The saddle of an exercise cycle is clamped to a short stem that stands on a horizontal sliding bar. 4,000 stems are needed a year.

- Sliding bar: 50 mm high and 22 mm wide. Its front end is notched to fit round a 22 mm upright and is welded to it over the full height.
- Saddle clamp: takes a vertical 22 mm round tube and grips 31 mm of it.
- The stem's top must be 90 mm behind its foot and 166 mm above the bar's underside, to bring the rider back over the seat post.
- Load: 1,500 N downward, up to 40 mm behind the clamp's centre.
- Exposed to sweat, and in plain view.

One bent tube does this without a joint. The load acts up to 130 mm behind the foot, so the moment is 195 N m. A 22 mm tube with a 2 mm wall would see about 340 MPa. With 4 mm the modulus is 874 mm³ and the stress 223 MPa, which S355 carries with a margin of 1.6.

The tube rises, leans back through 75 degrees, and turns upright again by the same angle. Both bends have a 38 mm radius, so one bending tool makes them.

The straights come from the neighbours. The lower one is 50 mm, the full height of the sliding bar, so the weld stays off the bend. The upper one is nearly 34 mm, enough for the clamp's 31 mm. Between the bends 35 mm of straight is left for the bender to grip. The stem is chromed after welding.

The part in FreeCAD (millimetres):

```python
"""Saddle stem."""

import FreeCAD as App
import Part
from FreeCAD import Vector
from math import cos, radians, sin, tan

STEM_D = 22
STEM_WALL = 4
STEM_BEND = 38
STEM_RISE = 79
STEM_SLANT = 15
STEM_BACK = 90
STEM_TOP = 166


def stem_path():
    slant = radians(STEM_SLANT)
    half = radians(90 - STEM_SLANT) / 2
    run = STEM_BEND * tan(half)
    dx, dz = run * cos(slant), run * sin(slant)
    upper = STEM_RISE + STEM_BACK * tan(slant)

    # Offset from the vertical end of a bend to its midpoint
    mx, mz = STEM_BEND * (1 - cos(half)), STEM_BEND * sin(half)

    p0 = Vector(0, 0, 0)
    p1 = Vector(0, 0, STEM_RISE - run)
    p2 = Vector(-dx, 0, STEM_RISE + dz)
    p3 = Vector(-STEM_BACK + dx, 0, upper - dz)
    p4 = Vector(-STEM_BACK, 0, upper + run)
    p5 = Vector(-STEM_BACK, 0, STEM_TOP)
    return Part.Wire([
        Part.LineSegment(p0, p1).toShape(),
        Part.Arc(p1, p1 + Vector(-mx, 0, mz), p2).toShape(),
        Part.LineSegment(p2, p3).toShape(),
        Part.Arc(p3, p4 + Vector(mx, 0, -mz), p4).toShape(),
        Part.LineSegment(p4, p5).toShape(),
    ])


def sweep_circle(path, radius):
    profile = Part.Wire(Part.makeCircle(radius))
    return path.makePipeShell([profile], True, False)


path = stem_path()
d = STEM_D
wall = STEM_WALL

result = sweep_circle(path, d / 2).cut(sweep_circle(path, d / 2 - wall))
Part.show(result)
```
